Part: the frame that holds the wheels and visible gears on the left flank of a toy rover. Points are (y aft from the front axle, z up from the ground), x outward from the mid-plane, in mm.
- Body: face at x 14.4, with four tapered ABS pegs, 4 mm thick and 5 long, at (5.5,20.4), (20.5,19.5), (35.5,19.5), (50.5,20.4). Their 45 mm span may differ by 0.15 between mouldings.
- Wheel pins at (0,14) and (56,14): 5 mm split shanks, 3.8 over flats, with barbs that catch behind 5.0 mm of wall.
- Idler pins at (12.7,24.8), (10.7,15.1), (43.3,24.8), (45.3,15.1): 3 mm split shanks that catch behind 2.6 mm.
- Main gear: a 5.4 mm hub turns in it at (28,28.6).
- Cross member: a 3.5 mm peg at (−7.6,16), from x 17.2 outward.
- Gears begin at x 21.7; the side cover ends at 17.6.
- The rear wheel pushes up with 13 N at x 28.7.
- 100,000 a year, pushed on by hand.

All gear centres sit in one piece, so their distances come from a single mould. I make it in ABS, as a tray: a 1.2 mm plate with its face at x = 21.6, 0.1 mm short of the gears, and a rim that turns back to the cover.

Four tight round sockets would fight the 0.15 mm of scatter. Only the one at y = 20.5, close to the main gear, is round. The other three are slots with 0.2 mm of float each way along the rover, tight in height, so they still carry the wheels' load.

A wheel's 13 N acts 7 mm outside the plate and tries to twist the pin's boss. A web therefore ties each of these bosses to the peg socket beside it. Their sockets start round and close into two flats over short ramps, which turn the pin into line as it is pushed in. The idler holes have collars that bring the wall to 2.6 mm. Rim and plate meet in a 0.5 mm inside radius.

The cross member's boss reaches 0.7 mm into the tray. A step back of 0.2 mm toward the plate would hook the mould's core there, so the boss runs 6 mm thick down to the plate. The rounding of its outer end is 0.7 mm, and so begins 0.1 mm beyond the plate's inner face, clear of the core.

CAD program (CadQuery, mm):

```python
"""Left carrier."""

from math import acos, atan2, cos, degrees, dist, radians, sin, tan
import cadquery as cq

WALL = 1.2
DRAFT = 0.6  # degrees; faces up to 3 mm deep go without
SLOPE = tan(radians(DRAFT))
LIGHT_PRESS = 0.02  # room at each flat of a wheel pin
PLAY = 0.2  # a journal is so much smaller than its bore
END_PLAY = 0.1
LEAD = 0.3  # lead-in chamfer
SEAT_L = 3.0
WHEEL_D, WHEELBASE = 28.0, 56.0
WHEEL_SHANK_D, WHEEL_SHANK_FLATS, WHEEL_GRIP = 5.0, 3.8, 5.0  # the flats keep the pin's slot upright
OUTER_MODULE = 0.9
LARGE_TEETH, IDLER_TEETH, HUB_TEETH = 24, 11, 13
MAIN_AT = (WHEELBASE / 2, 28.6)
UPPER_IDLER_DIP = 14.0  # degrees below the main shaft
LARGE_HUB_D = 5.4
BODY_X = 14.4
CARRIER_PEGS = [(MAIN_AT[0] + s * y, z) for y, z in ((22.5, 20.4), (7.5, 19.5)) for s in (-1, 1)]  # the first two stand beside the wheels
CARRIER_PEG_D = 4.0
CARRIER_DATUM = CARRIER_PEGS[2]
PEG_FLOAT = 0.2  # their other pegs float so far each way in slots
BAR_AT, BAR_D, BAR_X, BAR_PEG_D = (-7.6, 16.0), 6.0, 17.2, 3.5
CARRIER_X, CARRIER_FACE = 17.7, 21.6
CARRIER_HALF = [(7.0, 31.0), (24.7, 27.0), (28.5, 20.5), (28.0, 9.3), (11.0, 9.3), (5.5, 15.5)]  # from the main shaft's y
CARRIER_BOSS_D = 13.6
CARRIER_ROUND = 0.5  # inside, where its rim meets its plate
IDLER_SHANK_D = 3.0
SNAP_GRIP = 2.6
UP = (0, 0, 1)
LEFT = (1, 0, 0)
RIGHT = (-1, 0, 0)


def polar(radius, angle, origin=(0, 0)):
    return origin[0] + radius * cos(radians(angle)), origin[1] + radius * sin(radians(angle))


def outer_centres(teeth, other):
    return OUTER_MODULE * (teeth + other) / 2


def outer_train():
    """Centres of the rear upper idler, lower idler and wheel."""
    upper, wheel = polar(outer_centres(LARGE_TEETH, IDLER_TEETH), -UPPER_IDLER_DIP, MAIN_AT), (WHEELBASE, WHEEL_D / 2)
    length = dist(upper, wheel)
    a, b = outer_centres(IDLER_TEETH, IDLER_TEETH), outer_centres(IDLER_TEETH, HUB_TEETH)
    corner = degrees(acos((a * a + length**2 - b * b) / (2 * a * length)))
    return upper, polar(a, degrees(atan2(wheel[1] - upper[1], wheel[0] - upper[0])) - corner, upper), wheel


TRAINS = {"front": [(WHEELBASE - y, z) for y, z in outer_train()], "rear": list(outer_train())}


def both_sides(half):
    return [*half, *[(-u, v) for u, v in reversed(half)]]


def inset(points, by):
    """The polygon with every side moved inward."""
    ring = [cq.Vector(*p) for p in points]
    turn = 1 if sum(a.cross(b).z for a, b in zip(ring, ring[1:] + ring[:1])) > 0 else -1
    normals = [cq.Vector(UP).cross(b - a).normalized() * turn for a, b in zip(ring, ring[1:] + ring[:1])]
    moved = [p + (m + n) * (by / (1 + m.dot(n))) for p, m, n in zip(ring, normals[-1:] + normals, normals)]
    return [(p.x, p.y) for p in moved]


def drafted(plane, points, height, draft=DRAFT):
    """A loft that narrows as it leaves the plane."""
    return (
        cq.Workplane(plane)
        .polyline(points)
        .close()
        .workplane(offset=height)
        .polyline(inset(points, abs(height) * tan(radians(draft))))
        .close()
        .loft(ruled=True)
    )


def corners(u0, u1, v0, v1):
    return [(u0, v0), (u1, v0), (u1, v1), (u0, v1)]


def turned(at, way, profile):
    """A round feature: profile is (radius, distance along way)."""
    points = [(0, profile[0][1]), *profile, (0, profile[-1][1])]
    return (
        cq.Workplane("XZ", origin=at)
        .polyline([(way[0] * h, r) for r, h in points])
        .close()
        .revolve(360, (0, 0, 0), (1, 0, 0))
    )


def rod(at, way, d, length):
    return turned(at, way, [(d / 2, 0), (d / 2, length)])


def boss(at, way, d, length, slope=SLOPE):
    """Drafted, d across at its far end."""
    return turned(at, way, [(d / 2 + length * slope, 0), (d / 2, length)])


def socket(at, way, d):
    """Straight where it grips its peg."""
    return turned(at, way, [(d / 2 + LEAD, 0), (d / 2, LEAD), (d / 2, SEAT_L)])


def slotted_socket(at, d, depth, slope):
    """Opens at the shell's flank, d high at its far end. It holds its peg up and down, and leaves it free along the rover."""
    mouth = d + 2 * (depth - LEAD) * slope
    return (
        cq.Workplane("YZ", origin=(BODY_X, *at))
        .slot2D(2 * PEG_FLOAT + mouth + 2 * LEAD, mouth + 2 * LEAD)
        .workplane(offset=LEAD)
        .slot2D(2 * PEG_FLOAT + mouth, mouth)
        .workplane(offset=depth - LEAD)
        .slot2D(2 * PEG_FLOAT + d, d)
        .loft(ruled=True)
    )


def bore(at, way, d, depth, lead=0.15, slope=0.0):
    """A running or locating hole, d across at its far end."""
    r = d / 2 + (depth - lead) * slope
    return turned(at, way, [(r + lead, 0), (r, lead), (d / 2, depth)])


CARRIER_OUTLINE = [(MAIN_AT[0] + y, z) for y, z in both_sides(CARRIER_HALF)]


def carrier_body(wall):
    high = CARRIER_FACE - CARRIER_X - wall
    body = drafted(cq.Plane.named("YZ", (CARRIER_X, 0, 0)), inset(CARRIER_OUTLINE, wall), high)
    for at in (MAIN_AT, *[train[2] for train in TRAINS.values()]):
        body = body.union(boss((CARRIER_X, *at), LEFT, CARRIER_BOSS_D - 2 * wall, high))
    return body


def wheel_socket(at):
    """Its two flats begin as ramps behind a round mouth, and turn the pin into line."""
    flats = WHEEL_SHANK_FLATS / 2 + LIGHT_PRESS
    ramps = both_sides([(WHEEL_SHANK_D / 2 + 2 * END_PLAY, 0), (flats + (WHEEL_GRIP - WALL) * SLOPE, WALL), (flats, WHEEL_GRIP)])
    between = (
        cq.Workplane("XZ", origin=(0, at[0], 0))
        .polyline([(CARRIER_FACE - deep, at[1] + up) for up, deep in ramps])
        .close()
        .extrude(WHEEL_SHANK_D, both=True)
    )
    return bore((CARRIER_FACE, *at), RIGHT, WHEEL_SHANK_D, WHEEL_GRIP, 0.05, SLOPE).intersect(between)


plate, wheel_boss_x = CARRIER_FACE - WALL, CARRIER_FACE - WHEEL_GRIP
hollow = carrier_body(WALL).faces(">X").edges().fillet(CARRIER_ROUND)
frame = carrier_body(0).faces(">X").edges().fillet(0.4).cut(hollow)

# domed boss of the cross member, straight down to the plate so that the core draws off it
high = CARRIER_FACE - 0.4 - BAR_X
bar_boss = rod((BAR_X, *BAR_AT), LEFT, BAR_D, high).edges(">X").fillet(0.7)  # begins beyond the plate's inner face
frame = frame.union(bar_boss).cut(socket((BAR_X, *BAR_AT), LEFT, BAR_PEG_D))

for at, d in [(MAIN_AT, LARGE_HUB_D + PLAY), *[(at, IDLER_SHANK_D) for train in TRAINS.values() for at in train[:2]]]:
    frame = frame.union(rod((plate, *at), RIGHT, d + 2, SNAP_GRIP - WALL))
    frame = frame.cut(bore((CARRIER_FACE, *at), RIGHT, d, SNAP_GRIP))

# A web ties each wheel's boss to the socket beside it
for (*_, wheel), beside in zip(TRAINS.values(), CARRIER_PEGS):
    frame = frame.union(boss((plate, *wheel), RIGHT, WHEEL_SHANK_D + 2 * WALL, plate - wheel_boss_x, 2 * SLOPE))
    web = cq.Plane((plate, *wheel), (0, beside[0] - wheel[0], beside[1] - wheel[1]), LEFT)
    frame = frame.union(drafted(web, corners(0, dist(wheel, beside), -0.8, 0.8), CARRIER_X - plate, 2 * DRAFT))
    frame = frame.cut(wheel_socket(wheel))

# Sockets for the shell's pegs: one round, three slotted
depth = plate - BODY_X
floor_d = CARRIER_PEG_D - 2 * depth * SLOPE
for at in CARRIER_PEGS:
    frame = frame.union(boss((plate, *at), RIGHT, CARRIER_PEG_D + 2.2, depth, 2 * SLOPE))
    if at == CARRIER_DATUM:
        frame = frame.cut(bore((BODY_X, *at), LEFT, floor_d, depth, LEAD, SLOPE))
    else:
        frame = frame.cut(slotted_socket(at, floor_d, depth, SLOPE))

result = frame
```
